This is the lower half of a robot vacuum's suction fan, and the lid of the air duct below it. Origin: fan axis at this part's underside; x forward, y left, z up.

- Impeller: 62 mm across, anticlockwise from above, inlet neck 30.6 mm across from z = 0.6.
- Duct walls: x = -22 to 89, y = ±34, tops at z = -2, sealed by foam.
- Dust cup's outlet: 10 x 56 mm, long side across, centred at x = 79. It faces down at z = 9, over a foam seal 2 mm high and 3 mm wide. The way in lies open when the cup is out, so no gap there over 10 mm.
- Exhaust: through a notch at x = -46 to -47.8, y = 23.4 to 54.8.
- Base bosses, 6 mm across, tips at z = 1: (74, ±42), (8, 59.5), (-10, -50).
- A motor-carrying cover lies at z = 16, with 2.9 mm screws at (-14, 56.2), (50.6, -9) and (-29.3, -35). There its ears have sockets 1 mm deep for the tips of this part's bosses.
- 6 l/s; 30,000 a year.

Air comes down from the cup's port, runs aft in the duct and enters the impeller from below. One ABS moulding can do all of it: neck, duct lid and fan casing.

The floor is 2 mm thick and reaches 3 mm past the duct's walls, so the foam has a full seat. Its 32 mm eye leaves about 0.7 mm round the impeller's neck, so that they don't touch. This ring has an area of 69 mm² and leaks: at the 1 kPa that the fan pulls when shut off, up to 0.6 x 41 m/s x 69 mm² = 1.7 l/s slips back through it, and less in normal running. The impeller has to move that on top of the 6 l/s.

The spiral wall starts at 37 mm radius, 6 mm from the impeller, and grows to 52 mm. The outlet is 14 mm high and 25.8 mm wide, so 6 l/s leave at about 17 m/s.

Five bars, 1.2 mm thick, cross the neck and leave gaps of 8.3 mm. Four ears have sockets 1 mm deep that drop over the base's bosses and locate the part before it is screwed. Three bosses for the cover stand outside the spiral, clear of the air.

The part in CadQuery (millimetres):

```python
"""Fan housing. The part's origin is the brief's; CUP_X, OUTLET_X, FAN_X, DUCT_X, WELL_FLOOR_Z, PORT_Z and FAN_Z are measured
from the robot's origin, which lies on the floor."""

import math
import cadquery as cq

THIN_WALL = 2  # inner mouldings
DRAFT, CORE_DRAFT = 0.7, 0.55  # degrees
BOSS_D, PILOT_D, CLEAR_D = 6, 2.3, 3.2  # for 2.9 thread-forming screws
EAR_D, EAR_T, SPIGOT = 9.4, 3, 1  # a screw ear, and how far its boss enters it
CUP_X = -2
WELL_FLOOR_Z = 33
PORT_OFFSET = 27
PORT_SIZE = (10, 56)
PORT_LAND = 3
GASKET_T, GASKET_SQUEEZE = 3, 1  # foam seal at the cup's outlet: free height, and squeeze
PORT_Z = WELL_FLOOR_Z - GASKET_T + GASKET_SQUEEZE
OUTLET_X = CUP_X - PORT_OFFSET
FAN_X, FAN_Z = -108, 24  # axis, and underside of the housing
DUCT_X = (-130, -19)
DUCT_HALF = 34
DUCT_R = 8
GUARD_BARS, GUARD_T = 5, 1.2  # across the port that lies open when the cup is out
SCROLL_R, SCROLL_H, SCROLL_START, SCROLL_END_X, SCROLL_SIDE_Y = (37, 52), 16, 139, -50, 26.2
HOUSING_EARS = [(74, 42, -90), (74, -42, 90), (8, 59.5, -98), (-10, -50, 80)]  # from the fan's axis; the way to the wall
COVER_EARS = [(-14, 56.2, -90), (50.6, -9, 170), (-29.3, -35, 50)]
EYE_D = 28


def lean(height, angle=DRAFT):
    """How far a drafted face moves over that height."""
    return abs(height) * math.tan(math.radians(angle))


def turned(points):
    """A half section of (radius, height) points, revolved about z."""
    return cq.Workplane("XZ").polyline(points).close().revolve(360, (0, 0, 0), (0, 1, 0))


def post(d, foot, end):
    """A round boss from height foot to height end: d across at its end, wider by the draft at its foot."""
    return turned([(0, foot), (d / 2 + lean(end - foot), foot), (d / 2, end), (0, end)])


def pilot(d, mouth, end, lead=0.3):
    """The cored hole for a thread-forming screw, with a lead-in at its mouth: d across at half the screw's grip."""
    r = (d + 0.06) / 2
    return turned([(0, mouth), (r + lead, mouth), (r, mouth + math.copysign(lead, end - mouth)),
                   (r - lean(end - mouth, CORE_DRAFT), end), (0, end)])


def oblong(size, x, r, foot, end, grow=0, draft=0):
    """A block with round corners, centred at x; it narrows by the draft toward height end."""
    outline = cq.Sketch().rect(size[0] + 2 * grow, size[1] + 2 * grow).vertices().fillet(r + grow)
    return cq.Workplane(origin=(x, 0, foot)).placeSketch(outline).extrude(end - foot, taper=draft)


def ear(x, y, way):
    """A screw ear that reaches to its wall."""
    r = EAR_D / 2
    return (
        cq.Workplane()
        .moveTo(0, -r).lineTo(9, -r).lineTo(9, r).lineTo(0, r)
        .threePointArc((-r, 0), (0, -r))
        .close()
        .extrude(EAR_T)
        .rotate((0, 0, 0), (0, 0, 1), way)
        .translate((x, y, 0))
    )


def ear_hole():
    """The screw's hole in an ear, and a socket for the tip of its boss."""
    r = BOSS_D / 2 + 0.12
    return turned([(0, 0), (r + 0.25, 0), (r, SPIGOT), (CLEAR_D / 2, SPIGOT), (CLEAR_D / 2, EAR_T), (0, EAR_T)])


def scroll_line(z, grow=0, past=0):
    """Outline of the volute at height z with its outlet, which points to the rear and runs on by past."""
    inner, outside = SCROLL_SIDE_Y - grow, grow > 1
    tongue = 180 - math.degrees(math.asin(inner / (SCROLL_R[0] + grow))) if outside else SCROLL_START
    points = []
    for k in range(9):
        r = SCROLL_R[0] + (SCROLL_R[1] - SCROLL_R[0]) * k / 8 + grow
        angle = math.radians(tongue + (450 - tongue) * k / 8)
        points.append((r * math.cos(angle), r * math.sin(angle)))
    line = cq.Workplane(origin=(0, 0, z)).moveTo(*points[0])
    for k in range(0, len(points) - 1, 2):
        line = line.threePointArc(points[k + 1], points[k + 2])
    line = line.lineTo(SCROLL_END_X - past, points[-1][1]).lineTo(SCROLL_END_X - past, inner)
    if not outside:
        line = line.lineTo(points[0][0], inner)
    return line.close().val()


def scroll(low, high):
    """The volute between two outlines."""
    return cq.Workplane(obj=cq.Solid.makeLoft([low, high], True))


top = PORT_Z - FAN_Z
port_x = OUTLET_X - FAN_X

housing = scroll(scroll_line(0, THIN_WALL + 0.2, 0.2), scroll_line(SCROLL_H, THIN_WALL))

# floor over the suction duct
duct_size = (DUCT_X[1] - DUCT_X[0], 2 * DUCT_HALF)
housing = housing.union(oblong(duct_size, sum(DUCT_X) / 2 - FAN_X, DUCT_R, 0, THIN_WALL, grow=3))

for place in HOUSING_EARS:
    housing = housing.union(ear(*place))
for x, y, _ in COVER_EARS:
    housing = housing.union(post(BOSS_D, 0, SCROLL_H + SPIGOT).translate((x, y, 0)))
    housing = housing.cut(pilot(PILOT_D, SCROLL_H + SPIGOT, THIN_WALL).translate((x, y, 0)))

housing = housing.cut(scroll(scroll_line(THIN_WALL, 0, 2), scroll_line(SCROLL_H + 0.01, 0.2, 2)))

# the neck that rises to the cup's outlet
housing = (
    housing
    .union(oblong(PORT_SIZE, port_x, 2, 1, top, PORT_LAND + 0.1, DRAFT))
    .cut(oblong(PORT_SIZE, port_x, 2, 0, top - THIN_WALL, PORT_LAND - THIN_WALL + 0.1, DRAFT))
    .cut(oblong(PORT_SIZE, port_x, 2, 0, top))
)
guard = (
    cq.Workplane(origin=(port_x, 0, top - THIN_WALL))
    .rarray(1, (PORT_SIZE[1] + GUARD_T) / (GUARD_BARS + 1), 1, GUARD_BARS)
    .rect(PORT_SIZE[0] + 1, GUARD_T)
    .extrude(THIN_WALL)
)
housing = housing.union(guard)

housing = housing.cut(cq.Workplane().circle((EYE_D + 4) / 2).extrude(THIN_WALL))
for x, y, _ in HOUSING_EARS:
    housing = housing.cut(ear_hole().translate((x, y, 0)))

result = housing
```
